Please design the floor plate of a delivery robot, 150 a year. It carries 680 N indoors, with spills. Datum: midway between the wheels; "out" means both sides.

- Wheels 106 x 30, 182 out, axle 17 below the plate, rising 8. Motors, 42 across, run inward from 118 almost to the middle. Sprung arms reach 84 behind, between 105 and 137 out.
- Six castors, M6 on 48 squares: 55 out, 249 ahead, turned 18°; 184 out, 107 ahead, 60°; 136 out, 162 behind, 140°.
- Pillars, M8: 160 out, 95 behind; 115 out, 155 ahead.
- Body shell: six M6 on radius 240, from the side.
- Arm pivots, M5: 110 out, 81 ahead; 100 and 120 out, 119 ahead.
- Sensors, M4: 44 out, 87 ahead and behind; 28 out, 62 behind.
- Cables, 25 holes: middle, 129 ahead and behind, 62 behind.

The surrounding wall has radius 259, and 217 about a point 80 ahead.

Nearly everything here is screwed to one flat plate, so I laser-cut it from 6.35 mm S235 and bend nothing. That thickness gives an M6 thread slightly more than one diameter of depth. Castors, pivots and sensors can then be screwed on from below without nuts on top. Pillars and shell get clearance holes.

The outline is a circle of radius 252 that swells into an arc of radius 212 about the point 80 mm ahead. That carries the front castors and stays clear of the wall.

The motors rise into the plate's thickness and almost meet in the middle. I therefore join both wheel bays by a 60 mm slot into one opening. Each bay runs from 100 to 208 mm out and 58 mm to either side of the axle, which leaves 11 mm outside the tyre. A step back to 90 mm clears the sprung arm. The opening's corners have 6 mm radii. Powder coat protects the plate, with the threads plugged.

The part in FreeCAD (millimetres):

```python
"""Bottom deck."""

import math
import FreeCAD as App
import Part
from FreeCAD import Vector

SIDES = (1, -1)  # left, right
CLEAR = {3: 3.4, 4: 4.5, 5: 5.5, 6: 6.6, 8: 9}  # clearance holes
HEAVY = 6.35
PIVOT_X = 110
PIVOT_Y = -100
TOE_Y = -80
CASTOR_RING = [(TOE_Y, 178, 18), (0, 213, 60), (0, 212, 140)]  # about this y: radius, and angle from the front to either side
TOE_BLEND = 100
SKIRT_SCREW_R = 240
FORK_SCREWS = [(-10, -19), (10, -19), (0, 19)]
DECK_R = 252
DECK_TOE_R = 212
MOTOR_SLOT, WHEEL_BAY, SPRING_BAY = 30, (100, 208, 58), (142, 90)  # half width; x from, x to, half length; x to, y to
LOWER_PILLARS = [(s * x, y) for s in SIDES for x, y in ((160, 95), (115, -155))]
CASTOR_HOLES = 48
SENSOR_Y = 112
SENSOR_FOOT_SCREWS = (44, 25)
READER_Y = 62
READER_SCREWS = 56
DECK_GROMMETS = [(0, -129), (0, 129), (0, READER_Y)]
GROMMET = (25, 18)


def polar(r, angle):
    return r * math.cos(math.radians(angle)), r * math.sin(math.radians(angle))


def corners(width, length, about=(0, 0)):
    return [(about[0] + s * width / 2, about[1] + v * length / 2) for s in SIDES for v in SIDES]


def discs(d, places):
    """Cylinders for a pattern of holes."""
    return [Part.makeCylinder(d / 2, HEAVY, Vector(x, y, 0)) for x, y in places]


SKIRT_SCREWS = [polar(SKIRT_SCREW_R, 60 * k) for k in range(6)]


def with_toe(r, toe_r, blend):
    """A circle that swells toward the front."""
    y = ((r + blend) ** 2 - (toe_r + blend) ** 2 + TOE_Y ** 2) / (2 * TOE_Y)
    centres = [Vector(s * math.sqrt((r + blend) ** 2 - y ** 2), y, 0) for s in SIDES]  # of the two blends
    toe = Vector(0, TOE_Y, 0)
    behind = [c * (r / (r + blend)) for c in centres]
    ahead = [toe + (c - toe) * (toe_r / (toe_r + blend)) for c in centres]
    middle = [c + ((a + b) * 0.5 - c).normalize() * blend for c, a, b in zip(centres, ahead, behind)]
    arcs = [
        Part.Arc(behind[0], Vector(0, r, 0), behind[1]),
        Part.Arc(behind[1], middle[1], ahead[1]),
        Part.Arc(ahead[1], Vector(0, TOE_Y - toe_r, 0), ahead[0]),
        Part.Arc(ahead[0], middle[0], behind[0]),
    ]
    return Part.Face(Part.Wire([arc.toShape() for arc in arcs]))


CASTOR_SEATS = [
    App.Placement(Vector(0, y, 0), App.Rotation(Vector(0, 0, 1), s * angle)) * App.Placement(Vector(0, -r, 0), App.Rotation())
    for y, r, angle in CASTOR_RING for s in SIDES
]
CASTOR_SCREWS = [tuple(seat.multVec(Vector(x, y, 0)))[:2] for seat in CASTOR_SEATS for x, y in corners(CASTOR_HOLES, CASTOR_HOLES)]
PIVOT_SCREWS = [(s * PIVOT_X + x, PIVOT_Y + y) for s in SIDES for x, y in FORK_SCREWS]
SENSOR_SCREWS = corners(2 * SENSOR_FOOT_SCREWS[0], 2 * (SENSOR_Y - SENSOR_FOOT_SCREWS[1]))
READER_HOLES = [(s * READER_SCREWS / 2, READER_Y) for s in SIDES]

inner, outer, half = WHEEL_BAY
bay = [(inner, -MOTOR_SLOT), (inner, -half), (outer, -half), (outer, half), (SPRING_BAY[0], half), SPRING_BAY, (inner, SPRING_BAY[1]), (inner, MOTOR_SLOT)]
points = [Vector(x, y, 0) for x, y in bay + [(-x, y) for x, y in bay[::-1]]]
opening = Part.Face(Part.makePolygon(points + points[:1])).extrude(Vector(0, 0, HEAVY))
opening = opening.makeFillet(6, [e for e in opening.Edges if abs(e.CenterOfMass.z - HEAVY / 2) < 0.01])

cutters = [opening]
for d, places in ((CLEAR[6], SKIRT_SCREWS), (6, CASTOR_SCREWS), (CLEAR[8], LOWER_PILLARS), (5, PIVOT_SCREWS), (4, SENSOR_SCREWS + READER_HOLES), (GROMMET[0], DECK_GROMMETS)):
    cutters += discs(d, places)
deck = with_toe(DECK_R, DECK_TOE_R, TOE_BLEND).extrude(Vector(0, 0, HEAVY)).cut(cutters)

result = deck
Part.show(result)
```
